A knob turns freely on the crank of a toy hand generator. We need the spindle that carries it, 50,000 a year.

Take the crank arm's top face as zero. The arm has a recess 2.8 mm deep, 5.7 mm round with flats 4.7 mm apart. Under it a 2.5 mm hole passes a 2.3 x 8 mm tapping screw, whose head seats 4.1 mm below zero.

The knob is 25 mm long. Its bore is 6.65 mm at the crank end and widens to 7.04 mm over 18.5 mm; above that is an open cup, 8.6 mm wide and 6.5 mm deep. The knob must not come off, should float about 0.4 mm along the spindle, and nothing may stick out of the cup.

The hand pushes sideways with 3.8 N at the middle of the knob, and the push goes round with every turn. The spindle must not unscrew itself.

The push goes round with every turn and would work a plain screwed pin loose. So the tail has two flats, 4.6 mm apart, which fit the arm's recess. The screw only draws the shoulder down onto the arm, and bites 6.5 mm. The tail is 2.6 mm long, 0.2 mm less than the recess is deep: at the full 2.8 mm, a tail that came out slightly long would hold the shoulder off the arm.

The shank is 6.4 mm at the shoulder and grows to 6.8 mm by its draft, much as the knob's bore does, so the play stays nearly even. It is 18.9 mm long, which gives the knob its 0.4 mm of float. The head is 8.2 mm across: wider than the bore, so the knob stays on, and narrower than the cup. It ends almost 5 mm below the knob's rim.

At the shoulder, 3.8 × 12.5 = 48 N mm gives about 2 MPa in the shank, and just over 3 MPa in the flatted, bored tail if that has to carry it all, so ABS is ample. I injection mould it upright. A 3.2 mm core hole from the head keeps the wall even and stops 1.5 mm short of the screw's hole. The two gates stand on the head's free end, where their marks touch nothing.

CAD program (FreeCAD, mm):

```python
"""Knob pin. Its shoulder, at z = 0, stands on the crank, and a screw draws its flatted tail down.."""

from math import radians, tan
import FreeCAD as App
import Part
from FreeCAD import Vector

WALL = 1.5
RIB_DRAFT = 0.6
LEAD_IN = 0.4
SCREW_L = 8
PILOT_D = 1.8
GEAR_FLOAT = 0.2
KNOB_L = 25
KNOB_CUP = 6.5
KNOB_PIN_D, KNOB_PIN_HEAD, KNOB_KEY, KNOB_TAIL_L = 6.4, 8.2, (5.6, 4.6), 2.6  # the tail ends 0.2 above the floor of the arm's recess, so the shoulder seats


def lean(height, angle=RIB_DRAFT):
    """How far a drafted face moves over a height."""
    return abs(height) * tan(radians(angle))


def profile(points, x=0):
    """A face parallel to the YZ plane, from its (y, z) outline."""
    corners = [Vector(x, y, z) for y, z in points]
    return Part.Face(Part.makePolygon(corners + corners[:1]))


def turned(points):
    """A round body about z, from its (radius, z) outline."""
    return profile(points).revolve(Vector(0, 0, 0), Vector(0, 0, 1), 360)


def post(d, tip, root, angle=RIB_DRAFT):
    """A drafted boss or core pin, d across at its tip."""
    return turned([(0, tip), (d / 2, tip), (d / 2 + lean(tip - root, angle), root), (0, root)])


def pilot(mouth, end):
    """The drafted hole in which a screw cuts its thread."""
    r, way = PILOT_D / 2, 1 if end > mouth else -1
    return turned([(0, mouth), (r + 0.25, mouth), (r + 0.02, mouth + way * 0.25), (r + 0.02 - lean(end - mouth), end), (0, end)])


def key_end(key, root, tip):
    """A keyed shaft end with its lead-in."""
    d, flats = key
    edge = tip - LEAD_IN if tip > root else tip + LEAD_IN
    at_edge = lean(edge - root)
    at_tip = at_edge + lean(tip - edge, 30)
    r, f = d / 2, flats / 2
    shaft = turned([(0, root), (r, root), (r - at_edge, edge), (r - at_tip, tip), (0, tip)])
    # two flats, drafted like the round
    section = profile([(-f, root), (f, root), (f - at_edge, edge), (f - at_tip, tip), (at_tip - f, tip), (at_edge - f, edge)], -d)
    return shaft.common(section.extrude(Vector(2 * d, 0, 0)))


KNOB_PIN_L = KNOB_L - KNOB_CUP + 2 * GEAR_FLOAT

r, head = KNOB_PIN_D / 2, KNOB_PIN_HEAD / 2
pin = turned([(0, 0), (r, 0), (r + lean(KNOB_PIN_L), KNOB_PIN_L), (head, KNOB_PIN_L), (head - 0.1, KNOB_PIN_L + WALL), (0, KNOB_PIN_L + WALL)])
pin = pin.fuse(key_end(KNOB_KEY, 0, -KNOB_TAIL_L)).removeSplitter()
pin = pin.cut(pilot(-KNOB_TAIL_L, SCREW_L - KNOB_TAIL_L))
pin = pin.cut(post(r, SCREW_L - KNOB_TAIL_L + WALL, KNOB_PIN_L + WALL))

result = pin.removeSplitter()
Part.show(result)
```
